The front of a cutting table is dressed with two raised panels, with a slanting band, 200 mm wide measured level, left free between them. This is the panel on the left.

Positions are from the middle of the front and from the floor.

- Behind it lies a flat, vertical steel face that ends at x = -925 mm.
- The right panel runs from z = 216 to 702 mm. Its slanting edge goes from x = -524 at the bottom to -123 at the top. The two edges must be parallel, and the panels level.
- Three M5 screws come from behind the face, at (-760, 345), (-760, 684) and (-450, 684). No fastener may show in front.
- The panel may stand up to 15 mm proud. Its gap to the face must not show from the side or from above.
- It takes no load but knocks.

A shallow tray in 1.52 mm DC01, laser-cut and folded, hides its fasteners and its gap. Three tapped bosses, 10 mm long, are welded inside and meet the screws from behind.

Flanges on the left, top and slanting edges are 11.5 mm high overall, the boss length plus the sheet's thickness, so they just reach the face. The bottom edge stays plain. The slanting flange ends square to its fold, so at full length its lower end would hang 1.9 mm below that edge: it is cut 2.5 mm shorter there.

The square corner at top left closes up. At top right the edges meet at about 50°, where full flanges would run into each other when folded. Both stop about 19 mm short of that corner. That alone would leave the 10 mm gap open there, in view from above and from the right, which the brief forbids. So the sheet runs on flat to the corner, freed from each fold by a slit, and a steel wedge, 10 mm thick, fills the room behind this tip. Its two outer sides, 18.6 mm long, meet at 50.5° and lie flush with the flanges; the other two are square to them and butt against the flange ends. It is welded to the sheet and to both flange ends, and ground flush.

The part in CadQuery (millimetres):

```python
"""Left panel."""

import math
import cadquery as cq

SKIN = 1.52
STUD_L = 10
BED_X = 925
PANEL_Z = 216
PANEL_TOP = 702
PANEL_SLANT = 39.5
BAND_X = -724
PANEL_RUN = (PANEL_TOP - PANEL_Z) * math.tan(math.radians(PANEL_SLANT))
BEND = 2 * SKIN  # outer radius of the bends


def flange(a, b):
    """A bent flange whose outside runs from a to b, given as (x, z), clockwise round the panel."""
    dx, dz = b[0] - a[0], b[1] - a[1]
    height, s = STUD_L + SKIN, math.sqrt(0.5)
    side = cq.Plane(origin=(b[0], -height, b[1]), xDir=(-dz, 0, dx), normal=(-dx, 0, -dz))
    return (
        cq.Workplane(side)
        .moveTo(-BEND, 0)
        .threePointArc((-BEND + BEND * s, BEND - BEND * s), (0, BEND))
        .lineTo(0, height)
        .lineTo(-SKIN, height)
        .lineTo(-SKIN, BEND)
        .threePointArc((-BEND + SKIN * s, BEND - SKIN * s), (-BEND, SKIN))
        .close()
        .extrude(math.hypot(dx, dz))
    )


# the sheet's flat tip at top right, with the welded wedge behind it: they fill the corner between the flange ends
tip_x, slant, half = BAND_X + PANEL_RUN, math.radians(PANEL_SLANT), math.radians(90 - PANEL_SLANT) / 2
tip_l = 2 * SKIN / math.tan(half) + 8 * SKIN  # from the corner to either flange
tip = [
    (tip_x - tip_l, PANEL_TOP),
    (tip_x, PANEL_TOP),
    (tip_x - tip_l * math.sin(slant), PANEL_TOP - tip_l * math.cos(slant)),
    (tip_x - tip_l, PANEL_TOP - tip_l * math.tan(half)),
]

# the flat of the sheet, inside the bends
base = [
    (-BED_X + BEND, PANEL_Z),
    (-BED_X + BEND, PANEL_TOP - BEND),
    (tip_x - BEND / math.tan(half), PANEL_TOP - BEND),
    (BAND_X - BEND / math.cos(slant), PANEL_Z),
]
panel = cq.Workplane("XZ", origin=(0, -STUD_L, 0)).polyline(base).close().extrude(SKIN)

panel = (
    panel.union(flange((-BED_X, PANEL_Z), (-BED_X, PANEL_TOP - BEND)))
    .union(flange((-BED_X + BEND, PANEL_TOP), tip[0]))
    .union(flange(tip[2], (BAND_X, PANEL_Z)))
)

# closes the square corner
close = SKIN - 0.2
left_end = (
    cq.Workplane("XZ")
    .moveTo(-BED_X, PANEL_TOP - BEND)
    .rect(SKIN, close, centered=False)
    .extrude(STUD_L + SKIN - BEND)
)
top_end = (
    cq.Workplane("XZ")
    .moveTo(-BED_X + BEND - close, PANEL_TOP - SKIN)
    .rect(close, SKIN, centered=False)
    .extrude(STUD_L + SKIN - BEND)
)
panel = panel.union(left_end).union(top_end)

wedge = cq.Workplane("XZ").polyline(tip).close().extrude(STUD_L + SKIN)

result = panel.union(wedge)
```
